The right hand's fingers swing a crank, and this wheel carries that swing into a gear train. It also gives part of the return force. 50 a year.

Datum: wheel axis and underside.
- Mating gear: 28 teeth, module 1.25, 20°, unshifted, 31.4 mm away along -X, a tooth toward this wheel; 22 teeth on the full circle here.
- At rest the crank points to +32.7°. It swings from -15° to +95°, and grips the wheel in a slot 4.3 mm wide, from radius 12.5 to 15.05.
- The crank's upper arm passes 5.4 mm above the underside.
- Fixed peg: hexagon, 5.4 mm across flats, one corner toward +X.
- Bearing disc glued below: rim of mean radius 10.8, 1 mm wide, 1.2 mm up, with a 3 mm gap at +X.
- Return torque about 7 N mm at 62°.
- A hard grip puts 300 N mm through the crank at its stop.

The swing is 110° in all, so a full ring of teeth is not needed. Twelve teeth on the side of the mating gear cover it, and the free half leaves room for a tab in the crank's slot. The tab is 4 mm wide and reaches 14.8 mm radius. At 300 N mm it carries about 22 N, which bends it by only some 3 MPa.

Inside, a spiral 0.8 mm thick, 5 high and 119 mm long joins ring and hub. The hub has a hexagonal hole, which keys it to the peg. With 0.15 mm of play a side it turns about 6° before it bears, so only 56° of the 62° wind the strip: 3,500 x 0.213 x 0.98 / 119 = 6.1 N mm. That is 0.9 N mm under the 7 asked; a strip 0.83 mm thick, at the same pitch, would give 6.9. The whole wheel is 5 mm high and so runs 0.4 mm under the crank's arm.

One flat print in PLA makes gear, tab and spring together, with the strip and the teeth bending along the layers.

The part in CadQuery (millimetres):

```python
"""Right finger wheel."""

import math
import cadquery as cq

KEY_PLAY = 0.15  # keyed, glued and staked fits, a side
LEAD = 0.4  # lead-in chamfers
PRESSURE_ANGLE = 20
FINE_MODULE = 1.25
FINE_ADDENDUM, FINE_THIN = 1.05, 0.04  # contact ratio 1.56, and 1.28 with all the play of both journals
FINGER, FINGER_CUT = 22, 12  # the finger wheel has only 12 of its 22 teeth
BORE = 9.6  # inner radius
SPIRAL_FINGER = (4, 0.8, 0.5, 5, -1)  # 119 mm, 9 MPa with the fingers bent 70, and 15 at the stop
GAP_END = 0.6
GUIDE = 10.8  # mean radius of the rim
GUIDE_WALL = 1
GUIDE_IN = 1.2
GUIDE_KEY = 3
GLUE_ROOM = 0.6
FINGER_PEG = 5.4
FINGER_FACE, TAB_WIDE, TAB_END = 5, 4, 14.8  # a tab on the finger wheel lies in a slot of the crank
CRANK_ANGLE = 2 * 360 / FINGER


def polar(radius, angle):
    return cq.Vector(radius * math.cos(math.radians(angle)), radius * math.sin(math.radians(angle)))


def toothed(count, module, shift, addendum, thin, teeth, turn):
    """A wheel's outline, with involute flanks as arcs and a tooth at the angle turn; teeth: those that it has."""
    pressure, pitch = math.radians(PRESSURE_ANGLE), module * count / 2
    radii = [pitch + module * (shift - 1.25), pitch + module * (shift - 0.1), pitch + module * (shift + addendum)]
    slopes = [math.acos(min(pitch * math.cos(pressure) / r, 1)) for r in radii]
    base = (math.pi / 2 + 2 * shift * math.tan(pressure) - thin / module) / count + math.tan(pressure) - pressure
    flank = [(r, math.degrees(base - math.tan(a) + a)) for r, a in zip(radii, slopes)]
    angles = [turn + 360 * k / count for k in teeth]
    start = polar(radii[0], angles[0] - flank[0][1])
    outline = cq.Workplane("XY").moveTo(start.x, start.y)
    for angle, following in zip(angles, angles[1:] + [angles[0] + 360]):
        rise, fall = ([polar(r, angle + side * half) for r, half in flank] for side in (-1, 1))
        outline = (
            outline.threePointArc(rise[1], rise[2])
            .lineTo(fall[2].x, fall[2].y)
            .threePointArc(fall[1], fall[0])
            .threePointArc(polar(radii[0], (angle + following) / 2), polar(radii[0], following - flank[0][1]))
        )
    return outline.close()


def spiral_gap(bore, hub, strip, gap, height, hand):
    """The slit that frees a wheel's strip. It starts at +X, and runs out in a round end at hub and ring."""
    pitch, outer, tip = strip + gap, bore - 0.15, min(gap, GAP_END)
    turns = (outer - hub + gap - 2 * tip) / pitch
    steps = 2 * math.ceil(turns * 6)
    inside, outside = (
        [polar(min(max(start + pitch * turns * k / steps, hub), outer), hand * 360 * turns * k / steps) for k in range(steps + 1)]
        for start in (hub + tip - gap, hub + tip)
    )

    def round_end(end, angle):
        return (inside[end] + outside[end]) * 0.5 + polar(tip / 2, hand * angle)

    slit = cq.Workplane("XY").moveTo(inside[0].x, inside[0].y)
    for k in range(0, steps, 2):
        slit = slit.threePointArc(inside[k + 1], inside[k + 2])
    slit = slit.threePointArc(round_end(-1, 360 * turns + 90), outside[-1])
    for k in range(steps, 0, -2):
        slit = slit.threePointArc(outside[k - 1], outside[k - 2])
    return slit.threePointArc(round_end(0, -90), inside[0]).close().extrude(height)


def hexagon(flats):
    return cq.Workplane("XY").polygon(6, flats / math.cos(math.radians(30)))


def guide_groove():
    """The groove for a ring guide's rim, with room above the rim for spare glue. The gap at +X clocks it."""
    depth = GUIDE_IN + GLUE_ROOM
    key = cq.Workplane("XY").box(2 * GUIDE, GUIDE_KEY - 2 * KEY_PLAY, depth, centered=(False, True, False))
    return (
        cq.Workplane("XY")
        .circle(GUIDE + GUIDE_WALL / 2 + KEY_PLAY)
        .circle(GUIDE - GUIDE_WALL / 2 - KEY_PLAY)
        .extrude(depth)
        .cut(key)
    )


def make_left_finger_wheel():
    """The small hand wheel: teeth on the half toward the knuckle, and a tab for the crank on the other."""
    first = (FINGER - FINGER_CUT) // 2 + 1
    teeth = range(first, first + FINGER_CUT)
    wheel = toothed(FINGER, FINE_MODULE, 0, FINE_ADDENDUM, FINE_THIN, teeth, 180 / FINGER - CRANK_ANGLE).extrude(FINGER_FACE)
    tab = (
        cq.Workplane("XY")
        .box(TAB_END, TAB_WIDE, FINGER_FACE, centered=(False, True, False))
        .edges(">X and |Z")
        .chamfer(LEAD)
        .rotate((0, 0, 0), (0, 0, 1), -CRANK_ANGLE)
    )
    return (
        wheel.union(tab)
        .cut(spiral_gap(BORE, *SPIRAL_FINGER))
        .cut(hexagon(FINGER_PEG + 2 * KEY_PLAY).extrude(FINGER_FACE))
        .cut(guide_groove())
    )


result = make_left_finger_wheel().mirror("XZ")
```
